Over a floor robot's right wheel, a cover keeps dirt out of the body, stops the wheel arm at the top of its travel and anchors the arm's spring.

Datum: robot's middle at the floor; x forward, y outboard, z up.

- Wheel at the top: radius 32.5 about x -3.5, z 32.5; y 100 to 115.
- Arm beside it, y 116 to 135.5. Its top then runs from (x -7, z 45.5) up to (x 22, z 53.3) and must be stopped there: up to 15 N at rest, 100 N when set down hard.
- Spring, 7 mm thick, at y 122.5; hooks on at x -35, z 63 and pulls forward with 10.4 N. With the arm down, its axis falls to z 55.8 at x 14.
- Three screw posts, tops at z 24: (-46, 106), (-46, 128), (6, 141.5); 2.9 mm screws.
- Roof above at z 69.5. The arm leaves forward, beyond x 14.
- Fitted from above; 50,000 a year.

Two rooms side by side follow from the wheel and the arm. The wheel gets an arch of radius 34, which leaves 1.5 mm over the tyre. With a 2.6 mm wall its top is at z 69.1, just under the roof. The arm gets a lower shelf whose underside has the arm's own slope, so the stop is a face and not an edge.

The low shelf leaves room for the spring above it. The spring's post is 4.2 mm at its tip and has a rib in front, on the side to which it is pulled, up to z 56.5. Above the rib 10.4 N bend it with 68 N mm, about 8 MPa. When the arm hangs down, the spring would touch the shelf's front edge, so a groove 6 mm wide is cut there down to z 52.

PC-ABS takes the blow when the robot is put down. The open front leans by 3 degrees, so the mould halves shut on each other there and no slide is needed.

That open front doesn't keep the dirt out: the tyre stands 15 mm out of it, to x 29, and what it throws forward lands in the body. A longer cover would be in the way of the arm, so the arm's designer is asked for a shield ahead of the tyre, moulded onto the arm's inner face: as wide as the tyre, 1.2 mm thick, with an inner radius of 34 about the axle, and reaching from x 14 down to z 24 when the wheel is at the top. The cover's edge is at x 12 up there, and the 2 mm between them are needed: as the arm drops, the shield swings back under that edge. Its upper corner is 54.6 mm from the arm's pivot (x 50, z 22) and the edge 55.8 mm, so it passes with 1.2 mm to spare. The shield belongs to the arm, so the model below has only the cover. The arm still lacks the shield and must get it before the cover is made: until then dirt gets in.

The part in build123d (millimetres):

```python
"""Right wheel housing. It is drawn as the left one, with y outboard, and then mirrored: the result lies at negative y."""

import math
from functools import cache
from build123d import *

WALL = 3
DRAFT = 0.6
SHUT = 3  # lean of the edges along which the halves of a mould shut on each other
CLEAR = 3.2
BOSS_D = 6
BELT = 24
TOP = 75
CEILING = 69.5
TYRE_R = 32.5
TYRE_Y = 100
CASE_R = 13.5
CASE_Y = 116
ARM_PIVOT = (49, -24)  # in the arm's frame, whose origin is the axle
PIVOT_X = 50
PIVOT_Z = 22
ARM_UP = 15
WELL_X0 = -38.5
WELL_Y0 = 98.3
WELL_Y1 = 136
HOUSING_FEET = [(-46, 106), (-46, 128), (6, 141.5)]
HOUSING_FRONT = 14  # ahead of this the tyre is bare until the arm gets its shield, which must swing back under the edge
SPRING_Y = 122.5
SPRING_POST_X = -35
SPRING_Z = 63
SPRING_D = 7
SPRING_POST_D = 4.2
SPRING_RELIEF_W, SPRING_RELIEF_Z = 6, 52  # a groove in the housing's roof clears the spring when the wheel hangs out


def polar(r, angle, x=0, y=0):
    return x + r * math.cos(math.radians(angle)), y + r * math.sin(math.radians(angle))


def turn(point, angle):
    c, s = polar(1, angle)
    return point[0] * c - point[1] * s, point[0] * s + point[1] * c


def outline(points, blends=None):
    """A polygon; blends is one corner radius for all, or {corner: radius}."""
    with BuildSketch() as sketch:
        Polygon(*points, align=None)
        for k, r in (blends if isinstance(blends, dict) else {}).items():
            fillet(sketch.vertices().sort_by_distance(points[k])[0], r)
        if blends and not isinstance(blends, dict):
            fillet(sketch.vertices(), blends)
    return sketch.sketch


def belt(circles, inset=0):
    """The outline that wraps circles (x, y, r), taken counterclockwise."""
    circles = [(x, y, r - inset) for x, y, r in circles]
    ways = [math.degrees(math.atan2(b[1] - a[1], b[0] - a[0]) - math.acos((a[2] - b[2]) / math.dist(a[:2], b[:2])))
            for a, b in zip(circles, circles[1:] + circles[:1])]
    with BuildSketch() as sketch:
        with BuildLine():
            for k, (x, y, r) in enumerate(circles):
                nx, ny, nr = circles[(k + 1) % len(circles)]
                CenterArc((x, y), r, ways[k - 1], (ways[k] - ways[k - 1]) % 360)
                Line(polar(r, ways[k], x, y), polar(nr, ways[k], nx, ny))
        make_face()
    return sketch.sketch


def drafted(sketch, z0, z1, slope=DRAFT):
    """The sketch at z0, extruded to z1 and drawn in by the draft (out, if it is negative)."""
    way = Vector(0, 0, math.copysign(1, z1 - z0))
    with BuildPart() as part:
        extrude(sketch.moved(Pos(0, 0, z0)), abs(z1 - z0), dir=way)
        if slope:
            draft([f for f in part.faces() if abs(f.normal_at().Z) < 0.5], Plane((0, 0, z0), z_dir=way), slope)
    return part.part


def block(x0, x1, y0, y1, z0, z1, r=0, slope=DRAFT):
    """A rib, pad or pocket with its size at z0."""
    return drafted(outline([(x0, y0), (x1, y0), (x1, y1), (x0, y1)], r), z0, z1, slope)


def rounded(shape, r, pick):
    """The shape with a radius on each edge whose middle is picked."""
    with BuildPart() as part:
        add(shape)
        fillet([edge for edge in part.edges() if pick(edge @ 0.5)], r)
    return part.part


def boss(x, y, d, z0, z1, slope=DRAFT):
    """A round boss or pocket of diameter d at z0."""
    place = Plane((x, y, z0), x_dir=(1, 0, 0), z_dir=(0, 0, z1 - z0))
    if not slope:
        return Solid.make_cylinder(d / 2, abs(z1 - z0), place)
    return Solid.make_cone(d / 2, d / 2 - abs(z1 - z0) * math.tan(math.radians(slope)), abs(z1 - z0), place)


def post(x, y, top, foot, d=BOSS_D):
    """A boss with its size at the free end."""
    return boss(x, y, d, top, foot, -DRAFT)


def bore(x, y, d, z0, z1):
    return boss(x, y, d, z0, z1, 0)


def across(sketch, y0, y1):
    """The side outline (x, z) extruded from y0 to y1."""
    with BuildPart() as part:
        extrude(sketch.moved(Pos(0, y0, 0) * Rot(90, 0, 0)), abs(y1 - y0), dir=(0, y1 - y0, 0))
    return part.part


def axle_at(slope):
    """(x, z) of a drive wheel's axle with its arm at this slope."""
    dx, dz = turn(ARM_PIVOT, slope)
    return PIVOT_X - dx, PIVOT_Z - dz


def on_arm(point, slope):
    (x, z), (dx, dz) = axle_at(slope), turn(point, slope)
    return x + dx, z + dz


def mirrored(shape, plane):
    with BuildPart() as part:
        add(shape)
        mirror(about=plane, mode=Mode.REPLACE)
    return part.part


def housing_rooms(t):
    """The room of the tyre and, beside it, of the gear case, whose roof is the arm's upper stop."""
    x, z = axle_at(ARM_UP)
    touch, front = on_arm((0, CASE_R), ARM_UP), on_arm((30, CASE_R), ARM_UP)
    return (belt([(x, z, TYRE_R + 1.5 + t), (x, z - 30, TYRE_R + 2 + t)]),
            outline([(-50, 0), (front[0], 0), (front[0], front[1] + t), (touch[0], touch[1] + t), (-50, touch[1] + t)]))


def behind_housing_front():
    return block(-80, HOUSING_FRONT, -170, 170, BELT, TOP + 20, 0, SHUT)


@cache
def make_left_wheel_housing():
    t = 2.6
    (arch, roof), (arch_in, roof_in) = housing_rooms(t), housing_rooms(0)
    beside = [(WELL_X0 + 0.5, CASE_Y + t), (-24, CASE_Y + t), (-24, CASE_Y - 1), (30, CASE_Y - 1), (30, WELL_Y1), (WELL_X0 + 0.5, WELL_Y1)]
    hood = across(arch, 90, 125) & block(-45, HOUSING_FRONT + 1, WELL_Y0 - t, CASE_Y + 2.7 + t, BELT, TOP)
    shelf = across(roof, 110, 145) & block(WELL_X0 - 1.7, HOUSING_FRONT + 1, CASE_Y, WELL_Y1 + 2.1, BELT, TOP)
    step = block(-49, HOUSING_FRONT + 5, CASE_Y + 2.7, 145, BELT, TOP, 0, -DRAFT) - across(roof, 110, 150)
    tyre_room = across(arch_in, 90, 125) & block(-45, HOUSING_FRONT + 5, WELL_Y0, CASE_Y + 0.4, BELT - 1, TOP)
    case_room = across(roof_in, 110, 145) & drafted(outline(beside), BELT - 1, TOP)
    along = lambda y0, y1: lambda p: y0 < p.Y < y1 and BELT < p.Z < TOP and -45 < p.X < HOUSING_FRONT - 1
    with BuildPart() as housing:
        add([rounded(hood, 1.5 * t, along(0, TYRE_Y)), rounded(shelf, 1.5 * t, along(WELL_Y1, 150))])
        add(rounded(step, t / 2, along(0, SPRING_Y)), mode=Mode.SUBTRACT)
        add(behind_housing_front(), mode=Mode.INTERSECT)
        add([drafted(belt([(x, y, 3.9), (x + 7, y, 3.9) if x < 0 else (x, y - 4.5, 3.9)]), BELT, BELT + WALL, 0) for x, y in HOUSING_FEET])
        add([post(SPRING_POST_X, SPRING_Y, CEILING - 0.3, 46, SPRING_POST_D), block(SPRING_POST_X - 1, SPRING_POST_X + 9, SPRING_Y - 1, SPRING_Y + 1, 46, SPRING_Z - SPRING_D / 2 - 3)])
        add(rounded(rounded(tyre_room, t / 2, along(0, TYRE_Y)), t / 2, along(CASE_Y, 150)), mode=Mode.SUBTRACT)
        add(rounded(case_room, t / 2, lambda p: p.Z > BELT and (p.Y > WELL_Y1 - 1 or p.X < -25)), mode=Mode.SUBTRACT)
        add(block(0, HOUSING_FRONT + 1, SPRING_Y - SPRING_RELIEF_W / 2, SPRING_Y + SPRING_RELIEF_W / 2, SPRING_RELIEF_Z, TOP, 0, -DRAFT), mode=Mode.SUBTRACT)
        add([bore(x, y, CLEAR, BELT, BELT + 3) for x, y in HOUSING_FEET], mode=Mode.SUBTRACT)
    return housing.part


@cache
def make_right_wheel_housing():
    return mirrored(make_left_wheel_housing(), Plane.XZ)


result = make_right_wheel_housing()
```
